Inside a robot's battery box, one piece should carry the electronics and keep the battery from sliding forward. Make it for 100 robots a year.

Heights count from the top of a metal tray, distances back from the line of its two front M5 screws, which are 90 mm apart. The battery's front face is 60 mm back, 130 mm wide, and reaches from 5 to 165 mm high. When the robot is lifted it tilts nose down, and the battery may push with 60 N at mid-height. The tray ends 12 mm ahead of the screws.

To be carried: an LED driver, 110 × 42 × 30 mm, that gives off about 10 W through its base and has two M3 threads 90 mm apart, over holes in the tray 29 mm back; a control board, 124 × 120 mm, with holes at the corners of a 114 × 110 mm rectangle and one midway along the lower side, and a radio aerial at the middle of its top edge; and a fuse holder with two screws 48 mm apart. Boards stand on 10 mm press-in standoffs for 4.2 mm holes.

An upright wall can hold the boards on its front and stop the battery with its back, so I fold one L from 2 mm 5052 sheet, 130 mm wide. The wall stands 2 mm ahead of the battery. A push of 60 N at 85 mm gives 5,100 N mm at the bend, or 59 MPa over a section of 87 mm³, well below the alloy's yield.

The foot points forward, 70 mm long, and shares the tray's front screws. The driver is screwed flat onto it from below, so its 10 W spread into the aluminium.

The wall is 184 mm high. The fuse holder sits at 46 mm above the foot's underside, clear of the driver, and the control board above it. A gap 60 mm wide and 30 mm deep in the top edge keeps metal away from the aerial. Seven 4.2 mm holes, drilled to size, take the standoffs.

The part in build123d (millimetres):

```python
"""Board plate. Carries the control board and the main fuse, cools the LED driver, and stops the battery. Origin: under its heel."""

import math
from build123d import *

M3_CLEAR = 3.4
M5_CLEAR = 5.5
SUPPORT_Y = (-110, 95)
FLOOR_SCREW_X = 45
SHEET = 2
SHEET_R = 2
TRAY_FRONT = 107
PANEL_Y, PANEL_W, PANEL_H, AERIAL_GAP = 37, 130, 184, (60, 30)
BOARD_PITCH = (114, 110)
BOARD_UP = 122
STANDOFF_D = 4.2
FUSE_UP, FUSE_SCREW_X = 46, 24
DRIVER_Y = 66
DRIVER_SCREW_X = 45
BOARD_HOLES = [(i * BOARD_PITCH[0] / 2, k * BOARD_PITCH[1] / 2) for i, k in ((1, 1), (1, -1), (-1, 1), (-1, -1), (0, -1))]
FLOOR_SCREWS = [(s * FLOOR_SCREW_X, y) for y in SUPPORT_Y for s in (1, -1)]
DRIVER_SCREWS = [(s * DRIVER_SCREW_X, DRIVER_Y) for s in (1, -1)]


def flange(x, height, plane):
    """Side view of a sheet flange that rises with its inside at x, from the start of its bend."""
    way = math.copysign(1, x)
    with BuildSketch(plane) as side:
        with BuildLine():
            Polyline((x - way * (SHEET_R + 3), 0), (x + way * SHEET, 0), (x + way * SHEET, height), (x, height), (x, SHEET), (x - way * (SHEET_R + 3), SHEET), close=True)
        make_face()
        fillet(side.vertices().sort_by_distance((x + way * SHEET, 0))[0], SHEET_R + SHEET)
        fillet(side.vertices().sort_by_distance((x, SHEET))[0], SHEET_R)
    return side.sketch


BOARD_SCREWS = [(x, BOARD_UP + y) for x, y in BOARD_HOLES]
FUSE_SCREWS = [(s * FUSE_SCREW_X, FUSE_UP) for s in (1, -1)]

with BuildPart() as plate:
    with Locations((0, SHEET + SHEET_R, 0)):
        Box(PANEL_W, TRAY_FRONT - PANEL_Y - SHEET - SHEET_R, SHEET, align=(Align.CENTER, Align.MIN, Align.MIN))
    extrude(flange(-SHEET, PANEL_H, Plane.YZ.shift_origin((0, 2 * SHEET, 0))), PANEL_W / 2, both=True)
    with BuildSketch(Plane.XZ):
        with Locations((0, PANEL_H)):
            RectangleRounded(AERIAL_GAP[0], 2 * AERIAL_GAP[1], 5)
        with Locations(*BOARD_SCREWS, *FUSE_SCREWS):
            Circle(STANDOFF_D / 2)
    extrude(amount=-SHEET, mode=Mode.SUBTRACT)
    with Locations(*[(x, y - PANEL_Y) for x, y in FLOOR_SCREWS[2:]]):
        Hole(M5_CLEAR / 2)
    with Locations(*[(x, y - PANEL_Y) for x, y in DRIVER_SCREWS]):
        Hole(M3_CLEAR / 2)

result = plate.part
```
